- Two flat crank arms squeeze a suspension damper between them. This part keeps the arms apart at their hub.
- Datum: the crank's axis.
- The damper's eye is 10.2 mm wide and must turn freely between the arms.
- A shaft journal of 11.96 mm passes through the middle.
- Three M5 screws on a 24 mm circle, 120° apart, clamp arms and spacer to the shaft with about 4 kN each. A 5 mm spring pin, about 5.5 mm when free, passes on the same circle opposite one of them.
- The arms' hubs are 38 mm across.
- Crank torque: 40 N m in a knock, half of it in the outer arm.
- Outdoors, in dust. 8 a year.

The length decides how the damper moves: 10.5 mm leaves its 10.2 mm eye 0.3 mm of play. A ring with two parallel faces is a lathe part, turned from 6061-T6 bar, drilled in a jig and anodised black.

The outside is 34 mm, inside the arms' 38 mm hubs. That leaves 2.25 mm of wall outside the screw holes. The bore is 12.1 mm, so it slides over the journal. All four holes are 5.5 mm; the pin locates the arms, and a tight hole here would only fight it.

About 640 mm² of face carries 12 kN of clamping, or 19 MPa. With a friction of 0.15, the joint passes 12 000 x 0.15 x 0.012 = 21.6 N m, just over the outer arm's 20, before the pin has to help. The edges of the rim and the bore are broken by 0.3 mm so that burrs don't hold the arms off. The four drilled holes would have burrs on both faces if their edges stayed sharp, so these are broken by 0.2 mm too, before anodising.

The model, in FreeCAD:

```python
"""Short arm spacer."""

import FreeCAD as App
import Part
from FreeCAD import Vector
from math import cos, radians, sin

CRANK_PCD = 24
JOURNAL_D = 12
EYE_GAP = 10.5
CLEAR = {3: 3.4, 4: 4.5, 5: 5.5, 8: 8.2}


def polar(radius, angle):
    return Vector(radius * cos(radians(angle)), radius * sin(radians(angle)), 0)


def ring(pcd, count, start=0):
    """Points evenly spaced on a pitch circle."""
    return [polar(pcd / 2, start + 360 * i / count) for i in range(count)]


def circles(shape):
    return [e for e in shape.Edges if isinstance(e.Curve, Part.Circle)]


CRANK_SCREWS = ring(CRANK_PCD, 3, 90)
DOWEL_AT = polar(CRANK_PCD / 2, -90)

spacer = Part.makeCylinder(34 / 2, EYE_GAP)
spacer = spacer.cut(Part.makeCylinder((JOURNAL_D + 0.1) / 2, EYE_GAP))
spacer = spacer.makeChamfer(0.3, circles(spacer))

hole_r = CLEAR[5] / 2
spacer = spacer.cut([Part.makeCylinder(hole_r, EYE_GAP, p) for p in CRANK_SCREWS + [DOWEL_AT]])
rims = [e for e in circles(spacer) if abs(e.Curve.Radius - hole_r) < 1e-4]
spacer = spacer.makeChamfer(0.2, rims)  # the drilled holes, on both faces

result = spacer
Part.show(result)
```
